This is the white upper body of an indoor delivery robot, between a slot in its flanks and the load deck. The deck stands on its own posts, so the shell carries only itself, the front camera, the rear panel with its units, and knocks from trolleys. 200 a year; no steel mould over 300 mm will be paid for.

From the centre of the deck's underside, y to the rear:
- The lower body to line up with is 495 x 665 mm, corners R35.
- Roof plate to locate on: 488 x 658 mm, R31.5, 3 mm thick, top face 157 mm down.
- Deck rails, flush with the deck's underside: they fill 340 x 600 mm, centred.
- Mast spine: 100 mm wide, from y = -319.5 to -279.5.
- Deck screws: M4 at x = ±229, y = ±85 and ±255.
- Front camera: 60 x 17 mm, 142.5 mm down; M3 screws 75 mm apart.
- Rear panel: centre 83 mm down; M4 screws on 220 x 80 mm; units behind it fill 190 x 76 mm.

At 665 mm long the shell is far beyond the limit for a steel mould, so it is vacuum-formed from ABS sheet and then drilled and routed. Forming asks for walls that lean in by 1°, a 6 mm round along the top edge and no undercuts. The wall is 3 mm.

The rim reaches 2.5 mm below the roof plate's top. The plate's edge therefore centres the shell, with 0.5 mm of play all round.

The top opening is 440 x 608 mm. It clears the rails by 4 mm at each end and leaves a flange about 25 mm wide for the eight deck screws. A notch 104 mm wide at the front passes the spine with 2 mm on each side.

The camera window is 62 x 18 mm and the rear one 200 x 84 mm. Both are routed after forming, with their screw holes beside them, so the forming tool stays a plain block.

The part in CadQuery (millimetres):

```python
"""Upper shell. Heights are above the floor; the deck's underside is at z = 339."""

import math
import cadquery as cq

SIDES = (1, -1)
CLEAR = {3: 3.4, 4: 4.5, 5: 5.5, 6: 6.6, 8: 9}  # ISO 273 medium


def grid(dx, dy, x=0, y=0):
    """The four corners of a dx by dy pattern about (x, y)."""
    return [(x + i * dx / 2, y + j * dy / 2) for i in SIDES for j in SIDES]


def pair(*spots):
    """The spots on the right, then their mirror images on the left."""
    return [(side * x, *rest) for side in SIDES for x, *rest in spots]


WIDTH, LENGTH, CORNER_R = 495, 665, 35
WALL, EDGE_R = 3, 6
DRAFT = 1  # the walls lean in to leave the forming tool
LEAN = math.tan(math.radians(DRAFT))
SHELL_Z = 179.5
TOP_Z = 339
TOP_OPENING = (440, 608, 16)
SPINE_NOTCH = (104, 36, 6)
SHELL_SCREW_X, SHELL_SCREW_YS = 229, (-255, -85, 85, 255)
SHELL_SCREWS = pair(*[(SHELL_SCREW_X, y) for y in SHELL_SCREW_YS])
CAMERA_PLATE_SCREWS = pair((37.5, 0))
CAMERA_WINDOW = (62, 18, 2.6)
BEZEL_Z = 196.5
PANEL_Z = 256
PANEL_WINDOW = (200, 84, 8)
PANEL_SCREWS = grid(220, 80)


def wall_plane(way, z, lean=LEAN):
    """The upper shell's front (-1) or rear (1) face at height z, with z pointing out and y up."""
    return cq.Plane((0, way * (LENGTH / 2 - (z - SHELL_Z) * LEAN), z), (-way, 0, 0), (0, way, lean))


def routed(way, z):
    """The plane in which a wall's windows are cut."""
    return wall_plane(way, z, -LEAN)


def rounded(width, height, radius):
    """A rectangle with round corners."""
    return cq.Sketch().rect(width, height).vertices().fillet(radius)


def plan(inset):
    """The body's outline in plan, drawn in by inset."""
    return rounded(WIDTH - 2 * inset, LENGTH - 2 * inset, CORNER_R - inset)


def tub(shape, z0, z1, radius):
    """A drafted block on the shape at z0, with a round top edge."""
    return (
        cq.Workplane("XY", origin=(0, 0, z0))
        .placeSketch(shape)
        .extrude(z1 - z0, taper=DRAFT)
        .faces(">Z")
        .edges()
        .fillet(radius)
    )


def upper_body(inset, skirt=0, edge=EDGE_R):
    """The upper shell as a solid, drawn in by inset and lengthened downward by skirt."""
    return tub(plan(inset - skirt * LEAN), SHELL_Z - skirt, TOP_Z - inset, edge - inset)


def top_opening():
    opening = cq.Workplane("XY", origin=(0, 0, TOP_Z)).placeSketch(rounded(*TOP_OPENING)).extrude(-2 * WALL)
    notch = (
        cq.Workplane("XY", origin=(0, -TOP_OPENING[1] / 2, TOP_Z))
        .placeSketch(rounded(*SPINE_NOTCH))
        .extrude(-2 * WALL)
    )
    return opening.union(notch)


def holes(plane, d, spots):
    """Drills of diameter d at the spots, going in from the plane."""
    return cq.Workplane(plane).pushPoints(spots).circle(d / 2).extrude(-2 * WALL)


shell = (
    upper_body(0)
    .cut(upper_body(WALL, 1))
    .cut(top_opening())
    .cut(holes(cq.Plane((0, 0, TOP_Z), (1, 0, 0), (0, 0, 1)), CLEAR[4], SHELL_SCREWS))
)
for way, z, window, d, screws in (
    (-1, BEZEL_Z, CAMERA_WINDOW, CLEAR[3], CAMERA_PLATE_SCREWS),
    (1, PANEL_Z, PANEL_WINDOW, CLEAR[4], PANEL_SCREWS),
):
    cutter = cq.Workplane(routed(way, z)).placeSketch(rounded(*window)).extrude(2 * WALL, both=True)
    shell = shell.cut(cutter).cut(holes(wall_plane(way, z), d, screws))

result = shell
```
